- Side wall of a control cabinet, with the opening for its door.
- Datum: deck top, at the lift axis; x toward the operator. The wall's outer face is 196 mm from the axis, on the left as the operator faces the cabinet.
- Deck: M6 threads at x = 315 and 770, 211 mm from the axis.
- Roof, upper face: 910 mm high from x = −122 to 328, rising at 45° to 992 at x = 410, upright to 1,155, level to x = 592, then falling at 50° toward the front. The roof is 1.9 mm thick.
- Front panel: a 45° bevel meets this wall at x = 804. A separate rear cover begins at x = −123, 1 mm behind this wall.
- Door opening: x = 155 to 770, 40 to 780 mm high.
- Two hinges: M5 screws at x = 138.5, heights 127, 157, 663 and 693.
- The finished cabinet slides along the deck over fitted electrics and cables.
- 150 a year.

Because the cabinet slides over finished wiring, nothing may stick inward at the foot. The wall's only bend is therefore a flange turned outward, 26 mm wide, where its screws are reached from outside. Its two holes are 8 mm for M6, so a welded cabinet still finds the deck's threads.

It is S235 sheet, 1.9 mm thick, laser-cut and bent once. The upper edge follows the underside of the roof, so the roof lies on it and locates it for welding. That outline costs nothing extra on a laser.

The door opening takes 615 x 740 mm out of the wall. What remains is 40 mm below it, about 34 mm in front and 128 mm above at the low roof. Behind it are 277 mm, and the hinges sit there, at the widest strip. Four 5.5 mm holes take their screws.

The part in FreeCAD (millimetres):

```python
"""Door side. The lift axis is at x = y = 0; the deck's top, from which the brief measures heights, is at z = 150."""

import math
import FreeCAD as App
import Part
from FreeCAD import Vector

SHEET = 1.9
CLEARANCE = {3: 3.4, 4: 4.5, 5: 5.5, 6: 6.6, 8: 9, 10: 11, 12: 13.5, 14: 15.5, 16: 17.5}
DECK_Z = 150
CAB_FRONT = 825
CAB_SEAM = -122
CAB_HALF = 196
BEVEL = 20
LEDGE_Z, ROOF_Z, CONSOLE_Z, SLOPE = 1060, 1305, 1027, 50
STEP_X, STEP_BEVEL = 410, 82
ROOF_FRONT = CAB_FRONT - (ROOF_Z - CONSOLE_Z) / math.tan(math.radians(SLOPE))
FLANGE = 26
FLANGE_SCREW_Y = 211
FLANGE_SCREW_X = (315, 770)
DOOR_X = (155, 770)
DOOR_Z = (190, 930)
DOOR_GAP = 3
HINGE_Z = (292, 828)
HINGE_SCREWS = (36, 30)
X = Vector(1, 0, 0)
Y = Vector(0, 1, 0)
Z = Vector(0, 0, 1)


def outline(points, x_dir, y_dir):
    """A face through (u, v), measured along x_dir and y_dir; a third number rounds that corner."""
    corners = [x_dir * p[0] + y_dir * p[1] for p in points]
    stops = []
    for i, here in enumerate(corners):
        if len(points[i]) < 3:
            stops.append([here])
            continue
        r = points[i][2]
        a = (corners[i - 1] - here).normalize()
        b = (corners[(i + 1) % len(corners)] - here).normalize()
        half = a.getAngle(b) / 2
        back = r / math.tan(half)
        middle = here + (a + b).normalize() * (r * (1 / math.sin(half) - 1))
        stops.append([here + a * back, middle, here + b * back])
    edges = []
    for stop, following in zip(stops, stops[1:] + stops[:1]):
        if len(stop) == 3:
            edges.append(Part.Arc(*stop).toShape())
        edges.append(Part.LineSegment(stop[-1], following[0]).toShape())
    return Part.Face(Part.Wire(edges))


def inner_side(path, t):
    """The sheet's other face, to the left of the path, and whether each corner turns left."""
    ways = [(Vector(b[0], b[1], 0) - Vector(a[0], a[1], 0)).normalize() for a, b in zip(path, path[1:])]
    pairs = list(zip(ways[:1] + ways, ways + ways[-1:]))
    points = [Vector(p[0], p[1], 0) + Z.cross(a + b) * (t / (1 + a.dot(b))) for p, (a, b) in zip(path, pairs)]
    return [(p.x, p.y) for p in points], [a.cross(b).z for a, b in pairs]


def pins(places, d, length, along=Z):
    return [Part.makeCylinder(d / 2, length, Vector(*p), along) for p in places]


ROOF_PATH = [(CAB_FRONT, CONSOLE_Z), (ROOF_FRONT, ROOF_Z), (STEP_X, ROOF_Z), (STEP_X, LEDGE_Z + STEP_BEVEL), (STEP_X - STEP_BEVEL, LEDGE_Z), (CAB_SEAM, LEDGE_Z)]
UNDER_ROOF, ROOF_TURNS = inner_side(ROOF_PATH, SHEET)
HINGE_X = DOOR_X[0] + DOOR_GAP / 2
hinge_screws = [(HINGE_X - HINGE_SCREWS[0] / 2, -CAB_HALF, z + s * HINGE_SCREWS[1] / 2) for z in HINGE_Z for s in (-1, 1)]


def under_console(x):
    return UNDER_ROOF[0][1] + (UNDER_ROOF[0][0] - x) * math.tan(math.radians(SLOPE))


def side_panel():
    front = CAB_FRONT - BEVEL - SHEET * math.sqrt(0.5)
    # Section of the sheet, bent to an inside radius of its thickness
    section = outline([
        (-CAB_HALF - FLANGE, DECK_Z),
        (-CAB_HALF + SHEET, DECK_Z, 2 * SHEET),
        (-CAB_HALF + SHEET, ROOF_Z),
        (-CAB_HALF, ROOF_Z),
        (-CAB_HALF, DECK_Z + SHEET, SHEET),
        (-CAB_HALF - FLANGE, DECK_Z + SHEET),
    ], Y, Z)
    sheet = section.translated(X * CAB_SEAM).extrude(X * (front - CAB_SEAM))
    under = [(*p, SHEET if k > 0 else 2 * SHEET) for p, k in zip(UNDER_ROOF[1:-1], ROOF_TURNS[1:-1])]
    side = outline([(CAB_SEAM, 0), (front, 0), (front, under_console(front)), *under, UNDER_ROOF[-1]], X, Z)
    panel = sheet.common(side.extrude(Y * -300))
    return panel.cut(pins([(x, -FLANGE_SCREW_Y, DECK_Z) for x in FLANGE_SCREW_X], 8, SHEET))


door = Part.makeBox(DOOR_X[1] - DOOR_X[0], CAB_HALF, DOOR_Z[1] - DOOR_Z[0], Vector(DOOR_X[0], -CAB_HALF, DOOR_Z[0]))
result = side_panel().cut(door)
result = result.cut(pins(hinge_screws, CLEARANCE[5], SHEET, Y))
Part.show(result)
```
